Behind a lifting stall gate sits a tubular basket that guards a urine bowl from the cow waiting next in line. Its rear end needs upright bars between the lower and the upper tube.

- Datum: the axis of the lower tube, which is level here and 42.4 mm in diameter.
- The upper tube, also 42.4 mm, runs parallel, 523 mm straight above. It has a 10 mm hole in its underside where each bar arrives; the lower tube has none.
- Two bars per basket, 70 mm to either side of the middle.
- Cows nudge and rub against them.
- Dung, urine and ammonia, outdoors or in.
- 200 a year.

The bars close a gap rather than carry the basket, so a light 26.9 × 2.3 tube in S235 is enough, and it keeps mass off the lifting gate.

Each is sawn to 495 mm, from 14 to 509 mm above the datum, and saddled at both ends to 42.5 mm. The tube is much thinner than its neighbours, so the saddle is complete all round and can be welded all round.

The basket is hot-dip galvanised after welding, which means that no tube may be sealed. At the top the bar opens into the hole in the upper tube. At the bottom there is no such way, so the bar has a 10 mm hole in its side, 35 mm above the datum. A hole at 65 mm is too high: its lower edge is at 60 mm and the top of the lower tube at 21 mm, so a cup 39 mm deep keeps pickling acid and then about 0.1 kg of zinc when the basket hangs upright, and traps air and stays bare when it hangs upside down. At 35 mm the cup is only 9 mm deep and keeps about 25 g of zinc, or a bubble of air as shallow. Those 9 mm are left for the weld.

The model, in OpenSCAD:

```openscad
// Nose bar.

$fn = 96;
eps = 0.1;

RAIL_D = 42.4;
THIN_D = 26.9;
THIN_WALL = 2.3;
VENT = 10;
BASKET_Z = 1468;
NOSE_Z = 945;

height = BASKET_Z - NOSE_Z;
drain = 35;  // at the nose 9 over the keel

// The saddle in a tube's end that sits on this pipe.
module notch(z, pipe_d) {
    translate([0, 0, z])
        rotate([90, 0, 0])
            cylinder(d = ceil(2 * pipe_d) / 2, h = 100, center = true);
}

// A galvanising hole in one wall of the pipe
module vent(z, pipe_d) {
    translate([0, pipe_d / 2 + 1, z])
        rotate([90, 0, 0])
            cylinder(d = VENT, h = 9);
}

module straight_tube(d, wall, start, end) {
    translate([0, 0, start])
        difference() {
            cylinder(d = d, h = end - start);
            translate([0, 0, -eps])
                cylinder(d = d - 2 * wall, h = end - start + 2 * eps);
        }
}

// A bar whose origin is on the keel's axis, with the rail running along Y.
difference() {
    straight_tube(THIN_D, THIN_WALL, 14, height - 14);
    notch(0, RAIL_D);
    notch(height, RAIL_D);
    vent(drain, THIN_D);
}
```
